Three flat copper rings, one for each phase of a 200 V motor winding, are stacked on one axis. This part keeps two neighbouring rings apart; a motor needs two, which makes 10,000 a year.

- Each ring runs from 82.8 to 92 diameter, with lugs that reach out to its coil wires; no two lugs lie over each other.
- Inside the stack stands a plastic rib, 77.6 across at its foot, which can centre the part.
- Coil wires rise past the stack, their near sides on a circle of 102. The part must stay inside them.
- Facing copper must be at least 0.4 apart, with 5 of creepage from ring to ring round either edge, and 2.5 from a lug to the next ring.
- Class F insulation; dipped in varnish and baked with the winding.

This is a plain washer, die-cut from 0.5 mm polyester film. The film is faced with aramid paper to reach class F. A flat film needs no mould and adds little height to the stack.

Creepage sets the width. The washer laps the copper by 2.5 mm at both edges, so the path from ring to ring is 2.5 + 0.5 + 2.5 = 5.5 mm. Where a lug reaches out past the washer, 0.5 + 2.5 = 3 mm remain to the next ring. These laps give a bore of 77.8 mm and an outside of 97 mm.

The bore then clears the 77.6 mm rib by 0.1 mm a side, so the rib centres the washer and the lap stays even all round. The outer edge stays 2.5 mm inside the rising wires. There are no holes or notches, so it can go on either way up and at any angle.

CAD program (OpenSCAD, mm):

```openscad
// Ring insulator.

$fn = 192;

RING_FILM_T = 0.5;
PHASE_RADII = [41.4, 46];
FILM_LAP = 2.5;
FILM_RADII = [PHASE_RADII[0] - FILM_LAP, PHASE_RADII[1] + FILM_LAP];  // 5.5 of creepage from ring to ring, 3 from a ring to the next one's eyes
bore = 2 * FILM_RADII[0];
outside = 2 * FILM_RADII[1];
length = RING_FILM_T;

linear_extrude(length)
    difference() {
        circle(d = outside);
        circle(d = bore);
    }
```
